In the thigh of a walking exoskeleton this piece joins a fixed 28 mm tube, which ends at the datum plane, to a 25 mm tube that slides into it from below, and must lock that by hand anywhere over 80 mm of travel. On the wearer's side it carries a cuff bracket, whose flat foot lies 25 mm from the tubes' axis and has 4 mm dowel holes 6 mm above and below the plane, and M4 clearance holes 8 mm to either side, 3 mm above it; in line with the dowels the fixed tube has a 4.1 mm hole and the sliding tube a 4.2 mm lengthwise slot. The cuff pushes fore and aft with up to 257 N, 68 mm below the plane and 150 mm from the axis; use is indoors, at 40 pieces a year.

One block of 6061-T6, milled and bored, grips both tubes. Its 24 mm height is split evenly: 28.05 mm bore above the plane, 25.05 mm below.

A 2 mm slit opens the side away from the wearer, and a 2 mm cross slit parts the two halves there. Each closes on its own M5 thread, the upper with a screw and the lower with a hand lever, so loosening the sliding tube leaves the fixed one held.

The cuff twists the collar with 257 N × 0.15 m = 39 N m. Bonded to the fixed tube over about 930 mm², it sees 3.0 MPa of shear.

The flat pad for the bracket is 26 mm wide. Prying puts 257 × 125 / 21 = 1.5 kN on one M4 screw. Its hole has 7.5 mm of thread, of which an M4 × 12 through the bracket's 6 mm foot fills 6 mm. Two dowel holes run through the pad into the bores. One dowel keys the fixed tube, the other guides the slot and ends the travel, and both locate the bracket.

CAD program (CadQuery, mm):

```python
"""Thigh collar. Y points up the leg and Z away from the wearer; the datum plane is Y = 0."""

import math
import cadquery as cq

PITCH = {4: 0.7}
CLEAR = {5: 5.5}
THREAD = {"cuff arm": 7.5}      # depths, by what they hold
LEAD_IN = 0.5
PRESS = 0.02
THIGH_D = 28
SLIDER_D = 25
COLLAR_HEIGHT, COLLAR_WALL, COLLAR_SLIT, EAR_WIDTH, PINCH_OFFSET, PINCH_Y = 24, 4, 2, 18, 5.5, 6
COLLAR_PLAY = 0.05
PINCH_SEAT = 10.4
GUIDE_PIN = 4
COLLAR_PAD = 25
ARM_SCREWS = 8
ARM_SCREW_Y = 3
CUFF_ARM_WIDTH = 26
BASE = (True, True, False)


def drill(plane, points, d, depth):
    return plane.pushPoints(points).circle(d / 2).extrude(depth)


def tap(plane, points, size, depth):
    """A blind thread; its core hole goes three pitches further."""
    core = drill(plane, points, size - PITCH[size], depth + 3 * PITCH[size])
    return drill(plane, points, size, depth).union(core)


def seat(way, d, depth):
    """A fitting bore with its lead-in."""
    mouth = way * COLLAR_HEIGHT / 2
    end = mouth - way * depth
    return (
        cq.Workplane("XY")
        .polyline([(0, mouth), (d / 2 + LEAD_IN, mouth), (d / 2, mouth - way * LEAD_IN), (d / 2, end), (0, end)])
        .close()
        .revolve(360, (0, 0, 0), (0, 1, 0))
    )


d = THIGH_D
back = COLLAR_PAD
radius = d / 2 + COLLAR_WALL
ear_height = d / 2 + 2 * PINCH_OFFSET

part = (
    cq.Workplane("XZ").circle(radius).extrude(COLLAR_HEIGHT / 2, both=True)
    .union(cq.Workplane("XY").box(EAR_WIDTH, COLLAR_HEIGHT, ear_height, centered=BASE))
    .union(cq.Workplane("XY", origin=(0, 0, -back)).box(CUFF_ARM_WIDTH, COLLAR_HEIGHT, back, centered=BASE))
)
part = (
    part.edges("|Y")
    .filter(lambda e: abs(math.hypot(e.Center().x, e.Center().z) - radius) < 0.01 and abs(e.Center().z) > 1)
    .fillet(4.5)
)

part = part.cut(seat(1, d + COLLAR_PLAY, COLLAR_HEIGHT / 2))
part = part.cut(seat(-1, SLIDER_D + COLLAR_PLAY, COLLAR_HEIGHT))
part = part.cut(cq.Workplane("XY").box(COLLAR_SLIT, COLLAR_HEIGHT, d, centered=BASE))
part = part.cut(cq.Workplane("XY").box(2 * d, COLLAR_SLIT, d, centered=BASE))

ear = cq.Workplane("YZ", origin=(-EAR_WIDTH / 2, 0, 0))
pinch_screws = [(y, d / 2 + PINCH_OFFSET) for y in (PINCH_Y, -PINCH_Y)]
part = part.cut(drill(ear, pinch_screws, PINCH_SEAT, -10))
part = part.cut(drill(ear, pinch_screws, CLEAR[5], EAR_WIDTH / 2))
part = part.cut(drill(ear, pinch_screws, 5, EAR_WIDTH))

pad = cq.Workplane("XY", origin=(0, 0, -back))
part = part.cut(drill(pad, [(0, -PINCH_Y), (0, PINCH_Y)], GUIDE_PIN - PRESS, back))
part = part.cut(tap(pad, [(ARM_SCREWS, ARM_SCREW_Y), (-ARM_SCREWS, ARM_SCREW_Y)], 4, THREAD["cuff arm"]))

result = part
```
